- The part holds a car's light footwell cover at the front of a steering column, beside the shaft's joint.
- Datum: shaft axis; x forward from the lower bearing's rear face, z up.
- It stands on a flat aluminium bridge at z = 45.5, with M5 threads at x = 62.5, y = ±10.5. The bridge's top ends at x = 69.9.
- The cover's two hooks need slots 3.5 wide and 13.5 long, centred at x = 95, z = −7, in upright faces 33 apart outside. The slots slope 49° down toward the front.
- The joint's neck, 26 across, passes between those faces and moves up and down with the column's tilt.
- Load: 10 N a hook.
- Dry cabin; 25,000 a year.

The load is small, so the shape follows the path from the bridge down past the joint. One 2 mm S355 blank, stamped, bent and painted, does it.

A flat foot takes the two screws. Ahead of the bridge the sheet turns down at 55°. Its edges are folded into two ears that run on to the hooks' slots. The ears are 33 mm apart outside and 29 inside, which leaves 1.5 mm on each side of the 26 mm neck.

The web between the ears stops 20 mm down the slope, so the neck has free height when the column tilts. A bead 1.5 mm high stiffens the short web and ends before the bend. Inside bend radii are 2 mm, one thickness. The foot's screw holes are 5.5 mm, which gives the M5 screws room to line up.

The model, in FreeCAD:

```python
"""Front bracket."""

import math

import FreeCAD as App
import Part
from FreeCAD import Vector

SIDES = (-1, 1)
SCREW_HOLE = 5.5
BRIDGE = (41.5, 45.5)
SHEET, BEND_R = 2, 2
FRONT_X, FRONT_Y, FRONT_HALF = 62.5, 10.5, 16.5
FRONT_BASE, FRONT_SLOPE, FRONT_ANGLE = (55.5, 71.5), 20, 55
EAR = [(5, 5), (31, 20, 8), (69, 16, 5), (68, 4.5, 5), (33, 8.5, 10), (FRONT_SLOPE, 4.5, 1)]  # along the slope, and down from it
EAR_SLOT = ((52, 12), (62, 11), 3.5)
BEAD_AT, BEAD = 12, (5, 3, 1.5)  # along the slope; its top's length, width and height
FRONT_SCREWS = [(FRONT_X, s * FRONT_Y, BRIDGE[1]) for s in SIDES]


def shape(points):
    """A face in the XZ plane through corner points; a third number is that corner's radius."""
    corners = [Vector(p[0], 0, p[1]) for p in points]
    path = []
    for i, corner in enumerate(corners):
        if len(points[i]) < 3:
            path.append([corner])
            continue
        r = points[i][2]
        back = (corners[i - 1] - corner).normalize()
        ahead = (corners[(i + 1) % len(corners)] - corner).normalize()
        half = back.getAngle(ahead) / 2
        inward = (back + ahead).normalize()
        path.append([
            corner + back * (r / math.tan(half)),
            corner + inward * (r / math.sin(half) - r),
            corner + ahead * (r / math.tan(half)),
        ])
    edges = []
    for i, stop in enumerate(path):
        edges.append(Part.LineSegment(path[i - 1][-1], stop[0]).toShape())
        if len(stop) == 3:
            edges.append(Part.Arc(*stop).toShape())
    return Part.Face(Part.Wire(edges))


def extrude_both(face, half):
    """Extrudes a face in the XZ plane by half to each side."""
    return face.translated(Vector(0, -half, 0)).extrude(Vector(0, 2 * half, 0))


def rounded_box(length, width, height, corner, radius):
    """A box with its upright edges rounded."""
    box = Part.makeBox(length, width, height, corner)
    return box.makeFillet(radius, [e for e in box.Edges if e.BoundBox.ZLength > height / 2])


mid, web = BRIDGE[1] + SHEET / 2, FRONT_HALF - SHEET - BEND_R
angle = math.radians(FRONT_ANGLE)


def on_slope(body):
    """Places a body on the slope; its x runs down the slope."""
    return body.rotated(Vector(0, 0, 0), Vector(0, 1, 0), FRONT_ANGLE).translated(Vector(FRONT_BASE[1], 0, mid))


# the bent sheet, from the base down the slope
end_x = FRONT_BASE[1] + FRONT_SLOPE * math.cos(angle)
end_z = mid - FRONT_SLOPE * math.sin(angle)
dx, dz = SHEET / 2 * math.sin(angle), SHEET / 2 * math.cos(angle)
mitre = SHEET / 2 * math.tan(angle / 2)
section = shape([
    (FRONT_BASE[0], mid + SHEET / 2),
    (FRONT_BASE[1] + mitre, mid + SHEET / 2, BEND_R + SHEET),
    (end_x + dx, end_z + dz),
    (end_x - dx, end_z - dz),
    (FRONT_BASE[1] - mitre, mid - SHEET / 2, BEND_R),
    (FRONT_BASE[0], mid - SHEET / 2),
])
front = extrude_both(section, web)

base_length = FRONT_BASE[1] - 2 - FRONT_BASE[0]
base = rounded_box(base_length, 2 * FRONT_HALF, SHEET, Vector(FRONT_BASE[0], -FRONT_HALF, BRIDGE[1]), 4)

# the ears, folded down from the slope
inner = FRONT_HALF - SHEET
channel = shape([
    (-FRONT_HALF, -45),
    (-FRONT_HALF, SHEET / 2, BEND_R + SHEET),
    (FRONT_HALF, SHEET / 2, BEND_R + SHEET),
    (FRONT_HALF, -45),
    (inner, -45),
    (inner, -SHEET / 2, BEND_R),
    (-inner, -SHEET / 2, BEND_R),
    (-inner, -45),
]).rotated(Vector(0, 0, 0), Vector(0, 0, 1), 90).extrude(Vector(80, 0, 0))
ear = [(EAR[0][0], 5), *[(x, -y, *r) for x, y, *r in EAR], (FRONT_SLOPE, 5)]
outline = extrude_both(shape(ear), FRONT_HALF + 5)

(ax, ay), (bx, by), slot_width = EAR_SLOT
a, b = Vector(ax, 0, -ay), Vector(bx, 0, -by)
along = (b - a).normalize() * (slot_width / 2)
side = Vector(-along.z, 0, along.x)
slot = extrude_both(Part.Face(Part.Wire([
    Part.Arc(a + side, a - along, a - side).toShape(),
    Part.LineSegment(a - side, b - side).toShape(),
    Part.Arc(b - side, b + along, b + side).toShape(),
    Part.LineSegment(b + side, a + side).toShape(),
])), FRONT_HALF + 5)
ears = channel.common(outline).cut(slot)

# the bead's foot reaches below z = 0, its sloping sides start there
length, width, high = BEAD
bead = rounded_box(
    length + 2 * high,
    width + 2 * high,
    SHEET / 2 + high,
    Vector(BEAD_AT - length / 2 - high, -width / 2 - high, -SHEET / 2),
    1 + high,
)
bead = bead.makeChamfer(high, [e for e in bead.Edges if e.BoundBox.ZMin > high / 2])

result = (
    front.fuse(base)
    .fuse(on_slope(ears))
    .fuse(on_slope(bead.translated(Vector(0, 0, SHEET / 2))))  # it stops short of the bend
    .cut(on_slope(bead.translated(Vector(0, 0, -SHEET / 2))))
)
for x, y, z in FRONT_SCREWS:
    result = result.cut(Part.makeCylinder(SCREW_HOLE / 2, 6, Vector(x, y, z - 3)))
result = result.removeSplitter()
Part.show(result)
```
